A school robot of 390 g drives on two rubber-tyred wheels. Design the wheel body, without its tyre. Pupils push it onto the axle by hand and pull it off again.

Datum: the shoulder of the axle, outward positive.
- Axle: acetal, 9 mm long, 5.44 mm round with two flats 4.04 mm apart. It thickens slightly towards the shoulder over its inner 3.7 mm.
- Gearcase: reaches 0.5 mm past the shoulder between 8 and 14 mm from the axis.
- Tyre: an elastic band 14.4 mm wide, 39 mm bore, 44 mm outside. Its middle runs 12.5 mm out. It must not creep off sideways.
- Loads: 3.8 N on one wheel; 0.042 N m of drive.
- Other kit pieces are pinned to the outer face through 3.8 mm holes, 12 mm from the centre.

40,000 are made each year for indoor use.

The shape is a cup, open towards the robot: a 1.5 mm web outside, a rim 17 mm wide and a hub in the middle. The open side lets one core form the inside. It is moulded in ABS, and two slides close round the tyre's groove.

The seat is 40 mm across, so the 39 mm tyre is stretched by 1 mm and grips. Flanges of 42.6 mm on both sides keep it in place.

The hub is 21 mm long and reaches 4 mm past the rim to the axle's shoulder, which holds the rim clear of the gearcase. Its bore grips the axle over 4.5 mm, at 5.4 mm round and 4.0 mm across the flats. The mouth is 0.2 mm wider and tapered, to clear the thicker root. At 0.042 N m the flats press with about 4 MPa.

Four 1.2 mm ribs tie hub and rim to the web. Eight 3.8 mm holes take the kit's pins.

CAD program (build123d, mm):

```python
"""Wheel. The outer face is z = 0; the rim and the hub reach down from it."""

import math
from build123d import *

PITCH = 12
HOLE = 3.8
LEAD_IN = 0.3
DRAFT = 0.6
SLOPE = math.tan(math.radians(DRAFT))
ROOT = 0.6  # radius where a wall meets its floor inside a moulding
TYRE_WIDTH = 14.4
WHEEL_WIDTH = 17
WHEEL_FLANGE = 42.6
WHEEL_SEAT = 40
WHEEL_WALL = 1.5
WHEEL_HUB = (8.4, 21)
WHEEL_GRIP = 5.3  # of the axle's flats, behind a drafted mouth
WHEEL_HOLES = 8
OUTPUT_LEVELS = (-6, 6.6, 9.1, 13, 22)  # of the axle and the gear moulded with it, from the gearcase's seam: inner end, gear's back, gear's face, wheel shoulder, outer end
RUNNING_PLAY = 0.2
AXLE = 5.4
FLATS = 4
CASE_RIB = 1.2


def lying_at(part, level):
    """The edges of this piece that lie flat at this height."""
    return [edge for edge in part.edges() if all(math.isclose(edge.position_at(t).Z, level, abs_tol=1e-4) for t in (0, 0.5, 1))]


def flatted(diameter, flats, level):
    """A round section with two flats."""
    with BuildSketch(Plane.XY.offset(level)) as section:
        Circle(diameter / 2)
        Rectangle(diameter, flats, mode=Mode.INTERSECT)
    return section.sketch


flange, seat, lip = WHEEL_FLANGE / 2, WHEEL_SEAT / 2, (WHEEL_WIDTH - TYRE_WIDTH) / 2
inside, hub, keyed = seat - WHEEL_WALL, WHEEL_HUB[0] / 2, OUTPUT_LEVELS[4] - OUTPUT_LEVELS[3] + 0.5
with BuildPart() as part:
    with BuildSketch(Plane.XZ):
        Polygon((0, 0), (0, -WHEEL_HUB[1]), (hub - WHEEL_HUB[1] * SLOPE, -WHEEL_HUB[1]), (hub, -WHEEL_WALL), (inside, -WHEEL_WALL),
                (inside + WHEEL_WIDTH * SLOPE, -WHEEL_WIDTH), (flange, -WHEEL_WIDTH), (flange, lip - 0.2 - WHEEL_WIDTH), (seat, lip - WHEEL_WIDTH),
                (seat, -lip), (flange, 0.2 - lip), (flange, -LEAD_IN), (flange - LEAD_IN, 0), align=None)
    revolve(axis=Axis.Z)
    with BuildSketch(Plane.XY.offset(-WHEEL_WALL)):
        with PolarLocations((hub + inside) / 2, 4, 180 / WHEEL_HOLES):
            Rectangle(inside - hub + 1.4, CASE_RIB)
    extrude(amount=-WHEEL_WIDTH / 2, taper=DRAFT)
    fillet(lying_at(part, -WHEEL_WALL), ROOT)
    with BuildSketch():
        with PolarLocations(PITCH, WHEEL_HOLES):
            Circle(HOLE / 2)
    extrude(amount=-WHEEL_WALL, mode=Mode.SUBTRACT)
    with BuildSketch():
        Circle(FLATS / 2 - 0.1)
    extrude(amount=keyed - WHEEL_HUB[1], taper=DRAFT, mode=Mode.SUBTRACT)
    extrude(flatted(AXLE, FLATS, keyed - WHEEL_HUB[1]), -WHEEL_GRIP, mode=Mode.SUBTRACT)
    extrude(flatted(AXLE + RUNNING_PLAY, FLATS + RUNNING_PLAY, keyed - WHEEL_GRIP - WHEEL_HUB[1]), WHEEL_GRIP - keyed, taper=-DRAFT, mode=Mode.SUBTRACT)

result = part.part
```
